A right-angled housing links a robot's shoulder drive to its upper arm. Sizes are from the point where drive axis z and arm axis x cross.
- Drive, pushed in along z: a 109.9 mm ring, then a 122 mm flange, 8 mm thick, that seats at z = 86. 24 M3 screws on 116.5 mm go 7 mm past the seat; two 3 mm dowels on the same circle, at 90° to x.
- Lip seal, 124 mm outside, at z = 95 to 99.
- The motor, 90 mm across, reaches back to z = -1, and its brake, as wide, to z = -19.5. Two boards behind them, 75 and 90 mm across, reach back to z = -33 and must be reachable for service.
- Arm: a 115.92 mm spigot with its tip at x = 65, twelve radial M5 threads 9.1 mm from the tip, a 4 mm clocking dowel on the -z side, and an 18 × 1.5 mm cover band.
- Service cover on a 45° face, centred at x = z = -7.5: four M3 screws at ±53 and ±32 mm.
- Both ends 128 mm outside, no edges that hurt people.
- 484 N m peak about z. IP66. 150 a year.

The part is a hollow elbow with precise bores at two ends. A sand casting in A356 on a single core gives the smooth bend; billet would mostly become chips. Three sides are then milled: drive end, arm end and the 45° service face.

The cast wall is 6 mm. Behind the drive's seat the metal thickens to a ring 15 mm long and 9 mm thick, because the 24 screws need threads there. The pilot bore is 110 mm. Where the cover screws' bosses would touch the motor, the core trims them to a 95 mm circle, which leaves 2.5 mm of room.

The arm's sleeve is 125 mm outside and 116 mm inside. At 484 N m it sees 484,000 / 49,500 = 10 MPa, or about 13 MPa through the screw holes, which take a quarter of the section. It is 17.7 mm long, 0.3 mm shorter than the band, so the spigot seats on its tip alone. An O-ring groove lies in that shoulder, and a notch takes the dowel.

The milled outer corners at z = 99 and round the service face would be sharp, and hands can reach both, so each has a 0.4 mm chamfer.

The part in build123d (millimetres):

```python
"""Shoulder housing."""

import math
from dataclasses import dataclass
from functools import cache
from build123d import *

class Sizes(dict):
    """The named sizes of one kind of joint."""

    def __getattr__(self, name):
        return self[name]

    def __setattr__(self, name, value):
        self[name] = value


SHOULDER_OFFSET = 187.5
ELBOW_OFFSET = 148.4
WRIST_OFFSET = 117.15
GRIP = 0.01  # of a k5 bearing seat or an m6 dowel
CLOSE = 0.01  # H6 on h5: the pilots and bearing bores that centre a wave generator, and a dowel's free end
EDGE = 0.4  # chamfer of lead-ins, and of milled corners that hands can reach
PITCH = {1.6: 0.35, 2: 0.4, 2.5: 0.45, 3: 0.5, 4: 0.7, 5: 0.8, 6: 1, 8: 1.25, 10: 1.5, 12: 1.75, 16: 2}
CLEAR = {1.6: 1.8, 2: 2.4, 2.5: 2.9, 3: 3.4, 4: 4.5, 5: 5.5, 6: 6.6, 8: 9, 16: 17.5}
SINK = 2.24  # ISO 10642 head, in diameters
BOARD = 1.6
BAND = 1.5
INDEX_MARK = (2, 0.4, 3)  # the cutter's diameter, depth and length
CORD_GROOVE = (2, 1.2)
SLEEVE_GAP = 0.3  # a housing's sleeve is this much shorter than its band, so that a spigot seats on its tip alone
KEY_ANGLE, FOREARM_KEY_ANGLE = 270, 180  # of the notch in a branch's sleeve, on the cap's side, and of that in the bend's front
CAST_GAP = 2.5  # the least room between a cored face and a drive or its boards
POCKET_FLOOR = 1  # under a brake spring
BUSH, BUSH_SEAT = (3.5, 3, 2.5), 1  # the cable bush's wall, length and mouth radius, and how deep it lies in the output flange
SEAL_WIDTH = 4
SPACER = 2
PILLAR = 8
SPRING_ROOM = 0.8
MAGNET = (20, 33.5, 1.5)
SENSOR_GAP = 1.4
ENCODER_HUB, ENCODER_HUB_LIP = (23, 4.3), 1
CORNER_WEIGHT = 2.5  # how square a housing's bend is; 0.7 would be a torus
LARGE = Sizes(
    name="Large", d=128, wall=6, blend=65, seam=15, opening=(78.8, 60.4),
    cap_wall=2.5, cap_screw=3, cap_holes=(53, 32), cap_grip=5, cap_pocket=8.5, cap_boss=9,
    spigot=116, rim=88, radial=5, radials=12, radial_length=12, key=(4, 10), seal=124,
    gear_flange=8, ring=15, hood_plate=7.5, floor=6, out_screw=5, out_screws=12, out_length=12, dowel=5,
    motor=90, pilot_long=3, nose=48, bulkhead=5, ties=83, tie=4, notch=12, lead_groove=4.5,
    stator=76, rotor_bore=28, shaft_bore=19, hub_bore=24,
    cam_flange=50, cam_flange_width=4, cam_pilot=30, cam_circle=42, cam_screw=3, cam_length=8,
    front_bearing=("6806", 30, 42, 7), rear_bearing=("6805", 25, 37, 7), tube_bearing=("6803", 17, 26, 5),
    shaft_seal=(30, 37, 4), tube_seal=(18, 24, 4), snap_ring=(33.6, 38.2, 1.5),
    tube=18, tube_bore=14, plate_floor=4, plate_bore=76, cone=(36, 37.4), cone_ring=3.5, brake_ring=52, star=72, tooth=4,
    brake_circle=44, brake_holes=8, brake_screw=2.5, brake_length=10, star_gap=3, support=3, support_bore=50,
    spring=Sizes(wire=0.7, outer=4.4, coils=4.5, free=7.8, fitted=5.8),  # 10.7 N/mm, 21.5 N
    solenoid=(16, 18), solenoid_at=33, solenoid_thread=12, plunger=6, knob=9,
    pillars=33, encoder_board=75, driver_board=90, reliefs=[(37, 16, 43), (37, 16, -43)],  # in the driver board's edge, round the cap screws' bosses
    nudge=4.2, loop=27, bundle=4.2,  # a board's first shift, the bus loop's height and the bus's diameter
    cut=dict(motor=62, lead=105, link=125, encoders=40, brake=20, tube=56, branch=92, tube_signal=45, branch_signal=108, wrist=46),  # free lengths
    sensor_plug=30, plugs=dict(tube=(4, -21), branch=(4, 20), tube_signal=(-8, -23), branch_signal=(-3.5, 21), wrist=(-13, -14), motor=(30.5, 0), encoder=(-4, -35), brake=(-17.5, 0)),
)
SMALL = Sizes(
    name="Small", d=84, wall=4.5, blend=46, seam=4, opening=(55.6, 40.5),
    cap_wall=2, cap_screw=2.5, cap_holes=(42.5, 20), cap_grip=3.5, cap_pocket=6, cap_boss=7.5,
    spigot=74, rim=55, radial=4, radials=8, radial_length=8, key=(3, 8), seal=80,
    gear_flange=6, ring=10.5, hood_plate=5.5, floor=4, out_screw=3, out_screws=8, out_length=8, dowel=3,
    motor=62, pilot_long=2.5, nose=30, bulkhead=3.5, ties=56, tie=3, notch=10, lead_groove=3,
    stator=50, rotor_bore=16, shaft_bore=12, hub_bore=14.5,
    cam_flange=30, cam_flange_width=2.5, cam_pilot=19.5, cam_circle=24, cam_screw=2, cam_length=5,
    front_bearing=("6803", 17, 26, 5), rear_bearing=("6802", 15, 24, 5), tube_bearing=("6700", 10, 15, 4),
    shaft_seal=(17, 23, 3), tube_seal=(11, 17, 4), snap_ring=(21.3, 24.8, 1),
    tube=11, tube_bore=8, plate_floor=3, plate_bore=51, cone=(22, 23), cone_ring=2.5, brake_ring=34.5, star=49, tooth=3,
    brake_circle=28.5, brake_holes=4, brake_screw=1.6, brake_length=8, star_gap=2.5, support=2.5, support_bore=35,
    spring=Sizes(wire=0.5, outer=3, coils=3.5, free=4.6, fitted=3.5),  # 11.6 N/mm, 12.8 N
    solenoid=(11, 14), solenoid_at=23, solenoid_thread=8, plunger=4, knob=7,
    pillars=21, encoder_board=49.5, driver_board=61, reliefs=[],
    nudge=1, loop=21, bundle=2.6,
    cut=dict(motor=65, lead=95, link=105, encoders=35, brake=20, tube=31, branch=70, tube_signal=29, branch_signal=79),
    sensor_plug=20.8, plugs=dict(tube=(3.5, -13), branch=(3, 12), tube_signal=(-4.5, -12), branch_signal=(-6, 12.5), motor=(24.8, 0), encoder=(-3, -25), brake=(-12, 0)),
)
for f in (LARGE, SMALL):
    f.r = f.d / 2
    f.sleeve = f.d - 2 * BAND
    f.collar, f.seam_ring = f.spigot - 10, f.spigot - 8
    f.groove = f.seam_ring + 0.4  # the O-ring is stretched over the groove's inner wall, and stays there upside down
    f.peak = -f.plate_floor - f.cone_ring - 1  # ridge of the double cone
    f.star_back = f.peak - 0.5 - f.cone_ring
    f.preload_back = f.peak + 0.2
    f.spring_back = f.star_back + f.cone_ring - POCKET_FLOOR - f.spring.fitted
    f.plate_back = f.star_back - f.star_gap
    f.support_back = f.plate_back - f.support
    f.shaft_end = f.peak - 1
    f.tube_seat = f.shaft_end - 1
    f.encoder_at = f.support_back - SPACER
    f.motor_ring_at = f.encoder_at + SENSOR_GAP  # the two rings face the board from opposite sides
    f.output_ring_at = f.encoder_at - BOARD - SENSOR_GAP - MAGNET[2]
    f.tube_end = f.output_ring_at - ENCODER_HUB[1] + ENCODER_HUB_LIP
    f.board_bore, f.hub_boss = f.tube_bearing[1] + 1.5, f.tube_bearing[1] + 6
    f.bush = f.tube_bore + 2 * BUSH[0]
    f.liner = f.tube_bore - 0.2  # of the plastic at both ends of the cable tube, so that no wire touches a metal edge
    f.post_at = f.tube_bore / 2 - 0.7
    f.tie_at = f.post_at - f.bundle / 2
    f.driver_at = f.encoder_at - BOARD - PILLAR
SHOULDER = Sizes(
    name="Shoulder", f=LARGE, front=99, branch=65, band=18, next_band=18, face=117.5,
    gear=32, ratio=160, gear_long=37, flange=122, circle=116.5, pilot=110, teeth=81, spline=18, motor_pilot=84, o_ring=(87, 1.5),
    cup=42, cup_room=86, hood=93, gear_screw=3, gear_screws=24, gear_length=12, gear_dowel=(3, 8), radial_length=10,
    race=99, race_long=18, out_circle=70, stator_long=50, tie_length=25, motor_circle=100,  # its teeth lie too near the tie screws' circle, so the motor has a flange
    stator_bore=47, end_turns=6, rotor_recess=0, torque=(2.2, 6.5), amps=15, emf=12.5, winding=(0.11, 0.2),
    rated=281, life=178, peak=484, springs=8, speed=120, grams=(580, 150, 300, 380, 700, 900, 260),
)
ELBOW = Sizes(
    name="Elbow", f=LARGE, front=69, branch=65, band=18, next_band=14, face=ELBOW_OFFSET - 65,
    gear=25, ratio=120, gear_long=33, flange=116, circle=106, pilot=94, teeth=63.6, spline=14, motor_pilot=68, o_ring=(72, 1.5),
    cup=34, cup_room=67, hood=75, gear_screw=4, gear_screws=12, gear_length=12, gear_dowel=(4, 10), radial_length=12,
    race=81, race_long=18, out_circle=62, stator_long=30, tie_length=65, motor_circle=0,
    stator_bore=54, end_turns=4, rotor_recess=6, torque=(1.5, 3.5), amps=14, emf=9.2, winding=(0.11, 0.13),
    rated=140, life=87, peak=204, springs=4, speed=180, grams=(385, 80, 150, 470, 490, 410, 230),
)
WRIST = Sizes(
    name="Wrist", f=SMALL, front=58.5, branch=46, band=12, next_band=12, face=WRIST_OFFSET - 46,
    gear=17, ratio=100, gear_long=24, flange=78, circle=70.5, pilot=63, teeth=43.1, spline=10, motor_pilot=45.5, o_ring=(48, 1),
    cup=26.5, cup_room=45.5, hood=52, gear_screw=3, gear_screws=8, gear_length=8, gear_dowel=(3, 8), radial_length=8,
    race=55, race_long=12, out_circle=44, stator_long=22, tie_length=50, motor_circle=0,
    stator_bore=30, end_turns=4, rotor_recess=0, torque=(0.45, 1.2), amps=3.5, emf=11, winding=(0.9, 0.8),
    rated=36, life=31, peak=70, springs=4, speed=180, grams=(125, 25, 55, 150, 180, 150, 45),
)
WAIST_SHORTER = 6  # the first joint has the shoulder's drive in a shorter housing
WAIST = Sizes(**dict(SHOULDER, name="Waist", front=SHOULDER.front - WAIST_SHORTER, face=SHOULDER.face - WAIST_SHORTER, branch=SHOULDER_OFFSET - SHOULDER.face))
for j in (WAIST, SHOULDER, ELBOW, WRIST):
    j.wall = j.f.wall
    j.seal_back = j.front - SEAL_WIDTH
    j.race_front = j.seal_back - 1
    j.seat = j.race_front - j.f.gear_flange
    j.gear_back = j.race_front - j.gear_long
    j.cup_back = j.gear_back + j.f.pilot_long + 1
    j.cup_end = j.cup_back + j.cup
    j.output = j.cup_end + j.f.hood_plate  # the gear's output face, inside the output flange
    j.bush_at = j.output + j.f.floor - BUSH_SEAT
    j.bored = j.gear_back - j.f.bulkhead - 1  # the pilot is bored on past the gear, through whatever the core has left there
    j.stator_front = j.gear_back - j.f.bulkhead - 1
    j.rear = j.stator_front - j.stator_long - 2
    j.stack = (j.stator_front - j.stator_long + j.end_turns, j.stator_front - j.end_turns)
    j.seal_front = j.gear_back - j.f.bulkhead + j.f.shaft_seal[2]
    j.nose_end = j.seal_front + SPRING_ROOM + j.f.front_bearing[3]
    j.cam_back = j.nose_end + 0.5
    j.cam_face = j.cam_back + j.f.cam_flange_width
    j.cam_front = j.cam_back + j.f.cam_length
BEND = Sizes(name="Bend", f=LARGE, wall=8, front=130, branch=ELBOW_OFFSET - ELBOW.face, band=ELBOW.next_band)


@dataclass(frozen=True)
class Bore:
    """A hole from its mouth. thread: how deep it is tapped; head: a counterbore's diameter and depth."""
    at: tuple
    way: tuple
    d: float
    depth: float
    thread: float = 0
    blind: bool = False
    sink: float = 0
    head: tuple = ()
    ream: bool = False
    fine: float = 0

    @property
    def pitch(self):
        return self.fine or PITCH[self.d]

    @property
    def plane(self):
        """At the mouth, with z out of the hole."""
        return Plane(self.at, z_dir=-Vector(self.way))


def polar(r, angle, z=0):
    return (r * math.cos(math.radians(angle)), r * math.sin(math.radians(angle)), z)


def spaced(count, first=None):
    return [(180 / count if first is None else first) + k * 360 / count for k in range(count)]


def tapped(d, grip):
    """A blind thread for a screw that goes grip deep."""
    thread = math.ceil(round(2 * (grip + 1.5 * PITCH[d]), 3)) / 2
    return dict(d=d, thread=thread, depth=thread + math.ceil(4 * PITCH[d]) / 2, blind=True)


def axial(circle, angles, z, way, **hole):
    return [Bore(polar(circle / 2, a, z), (0, 0, way), **hole) for a in angles]


def radial(across, angles, z, plane=Plane.XY, **hole):
    turned = lambda p: tuple(plane.from_local_coords(p))
    return [Bore(turned(polar(across / 2, a, z)), turned(polar(-1, a)), **hole) for a in angles]


def sleeve_holes(f, shoulder, long, plane=Plane.XY):
    """long: from the shoulder to the sleeve's edge, with its sign"""
    return radial(f.sleeve, spaced(f.radials), shoulder + long / 2, plane, d=CLEAR[f.radial], depth=(f.sleeve - f.spigot) / 2 + 0.5, sink=SINK * f.radial + 0.6)


def seam_plane(f, lift=0):
    """The face that a cap closes on, at 45 degrees to axis and branch; z points into the cap."""
    return Plane((-f.seam / 2, 0, -f.seam / 2), x_dir=(1, 0, -1), z_dir=(-1, 0, -1)).offset(lift)


def cap_spots(f):
    """The cap screws on the seam plane."""
    u, v = f.cap_holes
    return [(-u, -v), (-u, v), (u, -v), (u, v)]


def outward(u, v):
    """The way from a cap screw to the nearest wall."""
    return math.degrees(math.atan2(2 * v, u))


def cap_threads(f):
    seam = seam_plane(f)
    return [Bore(tuple(seam.from_local_coords((u, v, 0))), tuple(-seam.z_dir), **tapped(f.cap_screw, f.cap_grip)) for u, v in cap_spots(f)]


def gear_threads(j):
    return axial(j.circle, spaced(j.gear_screws), j.seat, -1, **tapped(j.gear_screw, j.gear_length - j.f.gear_flange + j.gear_screw))


def gear_dowels(j):
    """They keep the gear, and the encoders that ride on it, from turning in the housing"""
    d, long = j.gear_dowel
    return axial(j.circle, spaced(2), j.seat, -1, d=d, depth=long / 2, blind=True, ream=True)


def spin(points, plane=Plane.XY, mode=Mode.ADD, arc=360):
    """Revolves an outline of (diameter, z) about the z axis of plane."""
    with BuildSketch(Plane(plane.origin, plane.x_dir, -plane.y_dir)) as outline:
        Polygon(*[(d / 2, z) for d, z in points], align=None)
    return revolve(outline.sketch, Axis(plane.origin, plane.z_dir), arc, mode=mode)


def annulus(bore, d, z0, z1, plane=Plane.XY, mode=Mode.ADD):
    return spin([(bore, z0), (d, z0), (d, z1), (bore, z1)], plane, mode)


def drill(holes):
    """Cuts the holes out of the piece that is being built."""
    cutters = []
    for h in holes:
        mouth = [(h.sink, -0.5), (h.sink, 0), (h.d, (h.sink - h.d) / 2)] if h.sink else [(h.head[0], 0), h.head, (h.d, h.head[1])] if h.head else [(h.d, 0)]
        core = h.d - h.pitch if h.thread and h.blind else h.d
        end = [(h.d, h.thread), (core, h.thread)] * (core < h.d) + [(core, h.depth), (0, h.depth + 0.3 * core * h.blind)]
        cutters.append(spin([(0, mouth[0][1]), *mouth, *end], Plane(h.at, z_dir=h.way), Mode.PRIVATE))
    add(cutters, mode=Mode.SUBTRACT)


def notch_size(f, long):
    """Width and depth of the notch that takes a spigot's dowel."""
    return f.key[0] + GRIP + CLOSE, (long + f.key[0]) / 2 + 0.5


def finish_sleeve(f, shoulder, long, angle):
    """The O-ring's groove and the dowel's notch. shoulder: the plane that the spigot stops on, with z out of the sleeve"""
    (wide, deep), (notch, notch_deep) = CORD_GROOVE, notch_size(f, long)
    annulus(f.groove, f.groove + 2 * wide, -deep, 0, shoulder, Mode.SUBTRACT)
    with BuildSketch(shoulder.offset(long)) as outline:
        with Locations(polar(f.spigot / 2, angle)):
            Rectangle(f.d - f.spigot, notch, rotation=angle)
    extrude(outline.sketch, -notch_deep, mode=Mode.SUBTRACT)


def index_marks(f, edge, angles):
    """Nicks beside a band, which the joints are zeroed by. edge: the plane that they run back from."""
    d, deep, long = INDEX_MARK
    for angle in angles:
        annulus(0, d, -long, 0, Plane(edge.from_local_coords(polar(f.r + d / 2 - deep, angle)), z_dir=edge.z_dir), Mode.SUBTRACT)


BRANCH = Plane.YZ


def blend(rings, weights):
    """The skin that rings steer, as four quarters. A ring is its centre (x, z), its long half axis (x, z) and its half width."""
    square = [(1, 0), (1, 1), (0, 1), (-1, 1), (-1, 0), (-1, -1), (0, -1), (1, -1), (1, 0)]
    return [Face.make_bezier_surface([[(x + a * u, b * r, z + a * w) for a, b in square[k:k + 3]] for (x, z), (u, w), r in rings],
                                     [[w, w * math.sqrt(0.5), w] for w in weights]) for k in (0, 2, 4, 6)]


def closed(skin):
    """The solid within a skin that is open at both ends."""
    shell = Shell(skin)
    edges = [e for face in shell.faces() for e in face.edges()]
    return Solid(Shell([*shell.faces(), *(Face(rim) for rim in Wire.combine(e for e in edges if edges.count(e) == 1))]))


def elbow(j, wall=0):
    """The smooth right-angled body of a housing, or with wall the room in it."""
    f = j.f
    r, front = f.r - wall, (SMALL.r if j is BEND else f.r) - wall
    barrel, branch = lambda z, r: ((0, z), (r, 0), r), lambda x: ((x, 0), (0, r), r)
    third = (j.front - f.blend) / 3
    skin = blend([barrel(j.front, front), barrel(j.front - third, front), barrel(f.blend + third, r), barrel(f.blend, r)], (1, 1, 1, 1))
    skin += blend([barrel(f.blend, r), ((0, 0), (r, r), r), branch(f.blend)], (1, CORNER_WEIGHT, 1))
    if j.branch > f.blend + 1:
        skin += blend([branch(f.blend), branch(j.branch)], (1, 1))
    return closed(skin)


def sleeve_long(j):
    return j.band - SLEEVE_GAP


def housing_outside(j):
    f = j.f
    with BuildPart() as body:
        add(elbow(j))
        annulus(0, f.sleeve, j.branch - 1, j.branch + sleeve_long(j), BRANCH)
        if j is BEND:
            annulus(0, SMALL.sleeve, j.front - 1, j.front + sleeve_long(WRIST))
    return body.part


def housing_room(j):
    """The cast room between the gear's ring and the branch's collar, less the bosses of the cap screws"""
    f = j.f
    with BuildPart() as room:
        add(elbow(j, j.wall))
        split(bisect_by=Plane.XY.offset(j.front - 4 if j is BEND else j.seat - f.ring), keep=Keep.BOTTOM)
        split(bisect_by=BRANCH.offset(j.branch - 4), keep=Keep.BOTTOM)
        if f is LARGE:
            fillet(room.faces().filter_by(GeomType.PLANE).edges(), 2.5)
        for u, v in cap_spots(f):
            with BuildSketch(seam_plane(f, 4)):
                with Locations(Vector(u, v) + Vector(polar(8, outward(u, v)))):
                    SlotCenterToCenter(16, f.cap_boss, rotation=outward(u, v))
            extrude(amount=-4 - 4 * f.cap_screw, mode=Mode.SUBTRACT)
        if j in (WAIST, SHOULDER):
            annulus(0, f.motor + 2 * CAST_GAP, j.rear, j.gear_back)
    return room.part


def sleeve_bore(f, z, long):
    """The bore that takes a spigot, from the shoulder at z that it stops on."""
    return [(f.collar, z - 5), (f.collar, z), (f.spigot, z), (f.spigot, z + long - EDGE), (f.spigot + 2 * EDGE, z + long)]


def front_bore(j):
    """Pilot and seat of the gear and bore of the lip seal"""
    f = j.f
    if j is BEND:
        return sleeve_bore(SMALL, j.front, sleeve_long(WRIST))
    return [(j.pilot, j.bored), (j.pilot, j.seat - EDGE), (j.pilot + 2 * EDGE, j.seat), (j.flange + 0.5, j.seat), (j.flange + 0.5, j.seal_back),
            (f.seal, j.seal_back), (f.seal, j.front - EDGE), (f.seal + 2 * EDGE, j.front)]


def bore_out(points, plane=Plane.XY):
    spin([(0, points[0][1]), *points, (points[-1][0], points[-1][1] + 1), (0, points[-1][1] + 1)], plane, Mode.SUBTRACT)


def branch_holes(j):
    return sleeve_holes(j.f, j.branch, j.band, BRANCH)


def front_holes(j):
    return sleeve_holes(SMALL, j.front, WRIST.band) if j is BEND else gear_threads(j) + gear_dowels(j)


def mark_angles(j):
    """Of the index marks round the branch, and round the front."""
    return ((KEY_ANGLE, KEY_ANGLE - 180), (0,)) if j is WRIST else ((KEY_ANGLE,), ())


def housing(j):
    f = j.f
    with BuildPart() as part:
        add(housing_outside(j))
        split(bisect_by=seam_plane(f), keep=Keep.BOTTOM)
        for way in ((0, 0, 1), (-1, 0, -1)):  # the outer corners of the drive's end and of the service face
            chamfer(part.faces().filter_by(GeomType.PLANE).sort_by(Axis((0, 0, 0), way))[-1].edges(), EDGE)
        add(housing_room(j), mode=Mode.SUBTRACT)
        bore_out(front_bore(j))
        bore_out(sleeve_bore(f, j.branch, sleeve_long(j)), BRANCH)
        finish_sleeve(f, BRANCH.offset(j.branch), sleeve_long(j), KEY_ANGLE)
        if j is BEND:
            finish_sleeve(SMALL, Plane.XY.offset(j.front), sleeve_long(WRIST), FOREARM_KEY_ANGLE)
        for edge, angles in zip((BRANCH.offset(j.branch), Plane.XY.offset(j.front)), mark_angles(j)):
            index_marks(f, edge, angles)
        drill(front_holes(j) + branch_holes(j) + cap_threads(f))
    return part.part


@cache
def make_shoulder_housing():
    return housing(SHOULDER)


result = make_shoulder_housing()
```
